- Stands between the RF-live stem of a heated stage and the earthed, water-cooled well that carries it. It must insulate, seal vacuum and still let heat through.
- Heights count from the well's inner floor.
- Well: 95 mm bore; floor 26 mm thick with a 56 mm hole. A separate insulating washer, 80 mm in diameter, is clamped against the floor's underside.
- Stem: its 90 mm foot stands at 15 mm; a 36 mm spigot goes down through the floor to a nut.
- Each of the two metal parts has a recess, 77.5 mm in diameter and 2.6 mm deep, for an O-ring of 73.5 mm mean diameter. The well's recess is open to the hole. Outside the rings is vacuum, inside them air.
- The stem must stay central within 0.5 mm.
- Load: the nut's clamping force, which must exceed the 470 N with which air lifts the stem.
- RF: 13.56 MHz, about 1 kV peak.
- Heat: 30 W from stem to well.
- Number: 12 a year.

Most insulators also stop heat, and here 30 W must pass. Alumina conducts about 25 W/m K. Through 15 mm, and the ring of about 1,400 mm² where the metal touches, that costs 30 × 0.015 / (25 × 0.0014) = 13 K. A plastic conducts about a hundredth as well and would leave the upper seal hot.

The part is a plate, 94.4 mm in diameter and 15 mm thick, with a neck of 55.6 mm. The neck lines the hole in the floor. It keeps 10 mm between live spigot and earthed metal, and centres the stem: 0.2 mm of play in the hole and 0.2 mm on the spigot stay within the 0.5 mm.

The neck is 25 mm long, 1 mm short of the floor's underside. The washer therefore clamps on metal and never pushes on the neck.

It is machined green, fired, then ground on both sealing faces and the diameters. The O-ring recesses lie in the metal parts, so the ceramic's faces stay flat.

The inside corner between neck and plate has a radius of 1 mm. Alumina cracks from a sharp corner, and no wheel grinds one. The well's recess, 2.6 mm deep there, leaves room for the radius.

The model, in build123d:

```python
"""Stem insulator."""

from functools import cache
from build123d import *

def turned(profile, at=Location(), mode=Mode.ADD):
    """Revolves a closed profile of (radius, height) about the z axis of "at"; a third number chamfers that corner."""
    with BuildSketch(Plane.XZ) as section:
        Polygon(*(p[:2] for p in profile), align=None)
        for r, z, size in (p for p in profile if len(p) > 2):
            chamfer(section.vertices().sort_by_distance((r, z))[0], size)
    revolve(at * section.sketch, Axis.Z.located(at), mode=mode)


STAGE_STEM_D = 90
DARK_SPACE = 2.5
WELL_BORE = STAGE_STEM_D + 2 * DARK_SPACE
WELL_FLOOR = 26
INSULATOR_T = 15
SPIGOT_D = 36
INSULATOR_R = (SPIGOT_D / 2 + 0.2, 27.8, WELL_BORE / 2 - 0.3)


@cache
def make_stem_insulator():
    inside, neck, outside = INSULATOR_R
    with BuildPart() as insulator:
        turned([(inside, 1 - WELL_FLOOR, 0.5), (neck, 1 - WELL_FLOOR, 1), (neck, 0), (outside, 0, 1), (outside, INSULATOR_T, 1), (inside, INSULATOR_T, 1)])
        fillet(insulator.edges().sort_by_distance((0, neck, 0))[0], 1)  # a sharp inside corner would crack; the well's recess clears this one
    return insulator.part


result = make_stem_insulator()
```
